On the placement head, some nozzles sit well below their turning motors. We need the rotating link between the two, which also carries the nozzle's suction of 0.8 bar.

Measure along the axis from the lower face of the ball bearing that guides it (bore 5, width 5 mm). The nozzle holder's top is 2 mm below that face. Its 5 mm bore is open down to 14 mm below the face, and its M3 set screw sits at 7 mm below. The motor's shaft, 5 mm with a 2 mm air bore, ends 90 mm above. A sleeve of 5 mm bore joins it to your part, with a set screw at 85 mm above, on the same side as the lower one. Neighbouring motors leave 16 mm of width.

Peak torque is 0.02 N m, and end thrust about 6 N. The holder must come off for repair. Volume: 800 a year.

Drilling a 2 mm bore through 102 mm is 51 diameters deep, so I start from stainless 304 tube with the bore already in it, saw it to length and grind the outside to 5 mm. The grinding gives the bearing its light fit, and stainless needs no coating that would spoil it.

The length follows from the neighbours: up to the motor's shaft at 90 mm, and down to 12 mm below the bearing's face, which puts 10 mm into the holder.

Each set screw gets a flat, 5 mm long and 0.5 mm deep. The screw's burr then stays below the ground diameter, and the holder still slides off. Both flats face the same way and are milled in one clamping. A 1 mm wall remains under them.

Twist at peak torque is 20 x 92 / (75,000 x 59.8) = 0.0004 rad, or 0.02 degrees, and it is gone when the motor stops. The ends have 0.3 mm chamfers.

The part in build123d (millimetres):

```python
"""Spindle. It stands on z = 0, its lower end in the nozzle holder; the bearing's lower face is at z = 12."""

from build123d import *

UP = (0, 0, 1)
CUT = Mode.SUBTRACT
LEAD_IN = 0.4


def both(half, about=0):
    return (about - half, about + half)


SHELF_LEVEL = (70, 172)
AIR_BORE = 2
SHAFT_D = 5
SPINDLE_LENGTH = SHELF_LEVEL[1] - SHELF_LEVEL[0]


def spot(way, level, a, b):
    """The point (a, b) on the face that is square to way and lies at level."""
    return (level, a, b) if way[0] else (a, level, b) if way[1] else (a, b, level)


def seats(way, level, points):
    return [Location(Plane(spot(way, level, *point), z_dir=way)) for point in points]


def block(xs, ys, zs, mode=Mode.ADD):
    with Locations((sum(xs) / 2, sum(ys) / 2, sum(zs) / 2)):
        Box(abs(xs[1] - xs[0]), abs(ys[1] - ys[0]), abs(zs[1] - zs[0]), mode=mode)


def boss(way, level, points, d, height, mode=Mode.ADD):
    with Locations(*seats(way, level, points)):
        Cylinder(d / 2, height, align=(Align.CENTER, Align.CENTER, Align.MIN), mode=mode)


def turned(profile):
    """A body of revolution about z, from (diameter, z) points."""
    with BuildPart(mode=Mode.PRIVATE) as body:
        with BuildSketch(Plane.XZ):
            Polygon(*[(d / 2, z) for d, z in profile], align=None)
        revolve(axis=Axis.Z)
    return body.part


CENTRE = [(0, 0)]


def chamfered_bar(d, length, edge=LEAD_IN):
    return [(0, 0), (d - 2 * edge, 0), (d, edge), (d, length - edge), (d - 2 * edge, length), (0, length)]


def make_spindle():
    with BuildPart() as spindle:
        add(turned(chamfered_bar(SHAFT_D, SPINDLE_LENGTH, 0.3)))
        boss(UP, 0, CENTRE, AIR_BORE, SPINDLE_LENGTH, CUT)
        for end in (5, SPINDLE_LENGTH - 5):  # flats for the set screws
            block((SHAFT_D / 2 - 0.5, SHAFT_D), both(SHAFT_D), both(2.5, end), CUT)
    return spindle.part


result = make_spindle(*())
```
